- Closes the rear of a servo motor, carries its two sockets and shelters the wiring. 1,500 a year.
- Datum: motor axis and front joint face; x points to the motor's flat back.
- Joins a plate of the motor's outline: 22 mm radius, flats to a back at x = 28, 3 mm bevels. The plate has a locating disc, 39.85 mm across and 1.5 mm high.
- M3 threads in the housing start 4 mm in front of the joint, at (21, ±15.5) and (−12.2, ±12.2). Their cap screws sit on serrated washers, 5.5 mm across and 0.45 mm thick.
- Main socket: M20 × 1 on the axis. Second socket: 10 mm body at x = 19.5, with M2.5 screws at y = ±8.
- A sensor clamp 38 mm long across y, and a connector reaching x = 24.8, stand up to 14 mm behind the joint.
- An earth lug is screwed to the plate at (8.7, 15). Its round end, 5 mm wide, is centred at (13.1, 12.6), and it stands 7.5 mm behind the joint.
- Leads need a full turn of slack, so the cap can be held 50 mm off.
- Oil mist outside; the cap must be earthed.

The slack leads set the depth, so the cap is 47 mm long with 42 mm of room inside. It is milled from 6061 block and black anodised; 1,500 a year is little for a die-casting tool.

The main room is 39 mm across, which leaves a 2.5 mm wall and clears the 38 mm clamp. A 23 mm wide channel runs out to x = 25.5 for the connector and its latch. The pocket's inner corners have a 6 mm radius, so a stout cutter can reach the floor.

The floor is 5 mm thick and gives the M20 × 1 socket five turns. Metal left in the corners and two bosses at the wall carry the long M3 screws, whose heads sink into 6 mm counterbores. Threads and washer seats stay bare for earthing.

The front recess is 40 mm across and 1.7 mm deep. The 1.5 mm disc centres the cap without touching bottom, so the outer faces close. Flange sealant keeps the oil mist out: on the joint face, under both sockets, and on the ends of the two bosses, which stop 0.2 mm short of the disc.

CAD program (CadQuery, mm):

```python
"""Rear cap. z runs forward from the outer rear face, so the brief's joint face is at z = 47."""

import math
import cadquery as cq

M25_D = 2.5
M3_CLEARANCE = 3.4
MOTOR_D, MOTOR_BACK, MOTOR_BEVEL = 44, 28, 3
CAP_END = 47
CAP_CHAMFER, SEAM = 1.5, 0.4
CAP_FLOOR, CAP_ROOM_D, CAP_BAY_X, CAP_CHANNEL, CAP_BOSS_D, CAP_CORNER, CAP_BLEND = 5, 39, 16, 23, 7, 6, 1.5
REGISTER_D = 40
REGISTER_DEPTH = 1.7
DUCT_TOP = 25.5
CORNER_SCREWS = [(21, side * 15.5) for side in (1, -1)]
INNER_SCREW_R = 17.3
INNER_SCREW_ANGLE = 135
CAP_SCREW_BORE = 6
CAP_SCREW_SINK = 3.5
MAIN_THREAD_D = 20
LINK_SOCKET_X = 19.5
LINK_HOLE_D = 10
LINK_SCREWS = [(LINK_SOCKET_X, side * 8) for side in (1, -1)]


def polar(r, angle):
    return r * math.cos(math.radians(angle)), r * math.sin(math.radians(angle))


def motor_outline():
    """A half round, two flats and a bevelled back."""
    r = MOTOR_D / 2
    return (
        cq.Workplane("XY")
        .moveTo(0, -r)
        .lineTo(MOTOR_BACK - MOTOR_BEVEL, -r)
        .lineTo(MOTOR_BACK, -r + MOTOR_BEVEL)
        .lineTo(MOTOR_BACK, r - MOTOR_BEVEL)
        .lineTo(MOTOR_BACK - MOTOR_BEVEL, r)
        .lineTo(0, r)
        .threePointArc((-r, 0), (0, -r))
        .close()
    )


def rear_face(z=0):
    """A face that looks to the rear; its x is the piece's."""
    return cq.Workplane(cq.Plane((0, 0, z), (1, 0, 0), (0, 0, -1)))


CAP_SCREWS = CORNER_SCREWS + [polar(INNER_SCREW_R, side * INNER_SCREW_ANGLE) for side in (1, -1)]


def cap_room():
    """Round the sensor and its clamp, with a bay for the earth lug and a channel for the connector."""

    def blend(v):
        return abs(abs(v.Y) - CAP_CHANNEL / 2) + abs(v.X - CAP_BAY_X) < 0.1

    def corner(v):
        return abs(v.X) > 1 and math.hypot(v.X, v.Y) > CAP_ROOM_D / 2 - 0.1 and not blend(v)

    return (
        cq.Sketch()
        .circle(CAP_ROOM_D / 2)
        .push([(CAP_BAY_X / 2, 0)])
        .rect(CAP_BAY_X, CAP_ROOM_D)
        .reset()
        .push([(DUCT_TOP / 2, 0)])
        .rect(DUCT_TOP, CAP_CHANNEL)
        .reset()
        .push(CAP_SCREWS[2:])
        .circle(CAP_BOSS_D / 2, mode="s")
        .reset()
        .clean()
        .vertices()
        .filter(corner)
        .fillet(CAP_CORNER)
        .reset()
        .vertices()
        .filter(blend)
        .fillet(CAP_BLEND)
        .reset()
    )


cap = (
    motor_outline()
    .extrude(CAP_END)
    .faces("<Z")
    .edges()
    .chamfer(CAP_CHAMFER)
    .faces(">Z")
    .edges()
    .chamfer(SEAM)
)
cap = cap.cut(cq.Workplane("XY", origin=(0, 0, CAP_FLOOR)).placeSketch(cap_room()).extrude(CAP_END))
cap = (
    cap.copyWorkplane(cq.Workplane("XY", origin=(0, 0, CAP_END)))
    .pushPoints([(0, 0)])
    .hole(REGISTER_D, REGISTER_DEPTH)
)
cap = (
    cap.copyWorkplane(rear_face())
    .pushPoints([(0, 0)])
    .hole(MAIN_THREAD_D, CAP_FLOOR + 1)
    .pushPoints([(LINK_SOCKET_X, 0)])
    .hole(LINK_HOLE_D, CAP_FLOOR + 1)
    .pushPoints(LINK_SCREWS)
    .hole(M25_D, CAP_FLOOR + 1)
    .pushPoints(CAP_SCREWS)
    .cboreHole(M3_CLEARANCE, CAP_SCREW_BORE, CAP_SCREW_SINK)
)

result = cap
```
